Behind the machine hangs a heated oil pot, and it needs a shelf. Datum: the rear panel's outer face, the bench top, and the machine's centre plane.

The pot's axis is 78 mm behind the panel. Its body is 100 mm in diameter with a small radius under the rim, and the rim must rest at 115 mm above the bench. Four M5 screws at ±44 mm, square about the axis, come down through lid and rim and must find threads here. At 2 bar each pulls up with about 520 N, while the rim presses down beside the body.

The rear panel is only 1.2 mm sheet. It offers M4 threads at ±50 mm, 81 and 101 mm up. Connectors limit the width to 75 mm either side of centre. Pot and oil weigh up to 25 N and reach 70 °C; oil may drip. Yearly need: 120.

Hung from the panel alone, 25 N at 78 mm would put 2 N·m into thin sheet. So the shelf gets its own leg down to the bench. The leg takes about half the weight; the panel carries the other half, some 13 N, and steadies the shelf.

One 2 mm steel sheet, laser-cut and bent, makes the back flange, the shelf, the leg and a 20 mm toe that takes a 3 mm rubber pad. Powder coat stands up to the oil. The shelf is 120 mm wide and the leg 60.

The pot drops through a 105 mm hole. That leaves 2.5 mm round the body for the radius under the rim, and 7.5 mm of sheet at each side. The lid screws go into clinch nuts pressed in from below, so the 520 N pulls each nut against the sheet and not out of it. Their holes start 6.5 mm from the large one, which keeps the lever between screw and rim short.

The model, in build123d:

```python
"""Pot shelf. x runs across from the machine's centre plane, y to the rear with the panel's outer face at y = 450, z up from the bench."""

from typing import NamedTuple
from build123d import *

FRONT = (0, -1, 0)
DOWN = (0, 0, -1)
SIDES = (-1, 1)
CUT = Mode.SUBTRACT
STANDING = (Align.CENTER, Align.CENTER, Align.MIN)
CLEARANCE = {3: 3.4, 4: 4.5, 5: 5.5, 6: 6.6}  # ISO 273, medium
COUNTERBORE = {3: 6, 4: 8, 5: 10, 6: 11}
CAP = "ISO4762"
BUTTON = "ISO7380"
SUNK = "ISO10642"
CLINCH = {4: (5.4, 7.9), 5: (6.4, 8.7)}  # self-clinching nuts: hole, body


class Screws(NamedTuple):
    """Like screws of one joint: where their heads bear, the way they point, and what they clamp before the thread."""
    kind: str
    d: int
    length: float
    way: tuple
    grip: float
    seats: list

    @property
    def mouths(self):
        return [Vector(point) + Vector(self.way) * self.grip for point in self.seats]


def moved(screws, place):
    """The same screws in another frame."""
    way = tuple(round(v) for v in (Rot(*place.orientation) * Pos(*screws.way)).position)
    return screws._replace(way=way, seats=[tuple((place * Pos(*point)).position) for point in screws.seats])


def grid(a, b):
    return [(i * a, j * b) for i in SIDES for j in SIDES]


def at(origin, z_dir, x_dir=None):
    return Location(Plane(origin=origin, x_dir=x_dir or ((0, 1, 0) if z_dir[0] else (1, 0, 0)), z_dir=z_dir))


BASE_REAR = 450
POT_Y = 528
POT_WALL = 1.5
SHELF_Z, SHELF_T, SHELF_HALF, SHELF_END, SHELF_DROP, SHELF_HOLE = 115, 2, 60, 592, 42, 105
SHELF_LEG_HALF, SHELF_LEG_Y, SHELF_TOE, PAD = 30, SHELF_END + 4, 20, (10, 3)
LID_H = 8
LID_BOLTS = grid(44, 44)
POT = Pos(0, POT_Y, SHELF_Z)
SHELF_SCREWS = Screws(BUTTON, 4, 8, FRONT, SHELF_T, [(s * 50, BASE_REAR + SHELF_T, SHELF_Z - z) for s in SIDES for z in (34, 14)])
LID_SCREWS = Screws(CAP, 5, 16, DOWN, LID_H + POT_WALL, [(x, y, POT_WALL + LID_H) for x, y in LID_BOLTS])  # thumb screws, in the pot's frame


def rounds(starts, way, d, length, mode=Mode.ADD):
    with Locations(*[at(start, tuple(way)) for start in starts]):
        Cylinder(d / 2, length, align=STANDING, mode=mode)


def drill(starts, way, d, depth):
    rounds(starts, way, d, depth, CUT)


def clearance_holes(screws, counterbore=0, depth=None):
    """Holes for the shanks, with countersinks, or counterbores that reach so far above the heads' seats."""
    drill(screws.seats, screws.way, CLEARANCE[screws.d], depth or screws.grip)
    if screws.kind == SUNK:
        with Locations(*[at(point, screws.way) for point in screws.seats]):
            Cone(1.12 * screws.d, screws.d / 2, 0.62 * screws.d, align=STANDING, mode=CUT)
    elif counterbore:
        drill(screws.seats, -Vector(screws.way), COUNTERBORE[screws.d], counterbore)


def bent(points, thickness, plane):
    """The section of a bent sheet from its middle line."""
    with BuildSketch(plane) as sketch:
        with BuildLine():
            FilletPolyline(*points, radius=1.5 * thickness)
        trace(line_width=thickness)
    return sketch.sketch


half = SHELF_T / 2
with BuildPart() as shelf:
    extrude(bent([(BASE_REAR + half, SHELF_Z - SHELF_DROP), (BASE_REAR + half, SHELF_Z - half), (SHELF_END, SHELF_Z - half)], SHELF_T, Plane.YZ), SHELF_HALF, both=True)
    fillet(shelf.edges().filter_by(Axis.Z).group_by(Axis.Y)[-1], 20)
    leg = [(SHELF_END - 5, SHELF_Z - half), (SHELF_LEG_Y, SHELF_Z - half), (SHELF_LEG_Y, PAD[1] + half), (SHELF_LEG_Y + SHELF_TOE, PAD[1] + half)]
    extrude(bent(leg, SHELF_T, Plane.YZ), SHELF_LEG_HALF, both=True)
    drill([(0, POT_Y, SHELF_Z)], DOWN, SHELF_HOLE, SHELF_T)
    drill(moved(LID_SCREWS, POT).mouths, DOWN, CLINCH[LID_SCREWS.d][0], SHELF_T)
    clearance_holes(SHELF_SCREWS)

result = shelf.part
```
